A turntable on a spray station needs a carrier between its spindle and a plywood worktop, 400 carriers a year. The spindle ends in a flat face 70 mm across with four M8 threads, 19 mm deep, on a 50 mm circle. The standard worktop is 610 x 450 x 12 mm and lies flat on the carrier. Its M6 bolts sit 280 mm from the axis lengthwise and 190 mm crosswise. Users also fit boards with bolts anywhere from 265 to 330 mm and from 165 to 230 mm. The load is 20 kg, but people lean on the worktop's end with 500 N. Paint mist settles on everything.

Four bolts on two axes call for a cross, which leaves out the steel that a full plate would carry round. I laser cut it in one piece from 10 mm S235; at this volume that needs no tool.

The arms are 48 mm wide and reach 350 and 250 mm from the axis. Slots of 80 × 7.5 mm near their ends take the M6 bolts over the whole range asked for. The arms' ends stick out from under the standard worktop, by 45 mm lengthwise and 25 mm crosswise, where people lean. Corners of only 3 mm radius and sharp cut edges could hurt them there, so the corners have a radius of 20 mm, and the whole outline has a chamfer of 1 mm, above and below, ground on after cutting. The slots' edges are only deburred, which leaves the washers of the M6 bolts their seat.

Leaning is the hard case. If one arm takes all 500 N at the worktop's end, 305 mm out, the bending where the arm becomes parallel is 500 × 251 mm = 125.5 N m. The section has 48 × 10²/6 = 800 mm³, of which the chamfers leave 791. That makes 159 N/mm², below the steel's 235. A board with its bolts at 330 mm and the same 25 mm of edge beyond them ends 355 mm out; that makes 500 × 301 mm = 150.5 N m and 190 N/mm², still below 235. Radii of 30 mm in the inner corners widen the arms where they meet.

The four M8 holes lie between the arms' directions and are countersunk, so the heads end flush with the surface and the board lies flat.

CAD program (CadQuery, mm):

```python
"""Table cross."""

import math
import cadquery as cq

CLEAR = {3: 3.4, 4: 4.5, 5: 5.5, 6: 6.6, 8: 9, 10: 11, 12: 13.5}


def circle(pcd, count, start=0, centre=(0, 0)):
    turns = [math.radians(start + 360 * k / count) for k in range(count)]
    return [(centre[0] + pcd / 2 * math.cos(t), centre[1] + pcd / 2 * math.sin(t)) for t in turns]


TABLE_SPOTS = circle(50, 4, 45)
CROSS_X, CROSS_Y, CROSS_W, CROSS_T, CROSS_SLOT = 350, 250, 48, 10, 80
CROSS_CORNER, CROSS_CHAMFER = 20, 1  # the arms' ends stick out from under the worktop, where people lean

slot_x = CROSS_X - 12 - CROSS_SLOT / 2
slot_y = CROSS_Y - 12 - CROSS_SLOT / 2

arm_x = cq.Workplane("XY").rect(2 * CROSS_X, CROSS_W).extrude(CROSS_T).edges("|Z").fillet(CROSS_CORNER)
arm_y = cq.Workplane("XY").rect(CROSS_W, 2 * CROSS_Y).extrude(CROSS_T).edges("|Z").fillet(CROSS_CORNER)

cross = (
    arm_x.union(arm_y)
    .edges(cq.selectors.BoxSelector((-CROSS_W, -CROSS_W, 1), (CROSS_W, CROSS_W, CROSS_T - 1)))
    .fillet(30)
    .faces("|Z")
    .edges()
    .chamfer(CROSS_CHAMFER)  # the outline only: washers bear beside the slots
)

cross = (
    cross.faces(">Z")
    .workplane(origin=(0, 0, 0))
    .pushPoints([(-slot_x, 0), (slot_x, 0)])
    .slot2D(CROSS_SLOT, 7.5)
    .pushPoints([(0, -slot_y), (0, slot_y)])
    .slot2D(CROSS_SLOT, 7.5, 90)
    .cutThruAll()
)

cross = (
    cross.faces(">Z")
    .workplane(origin=(0, 0, 0))
    .pushPoints(TABLE_SPOTS)
    .cskHole(CLEAR[8], 2.24 * 8, 90)
)

result = cross
```
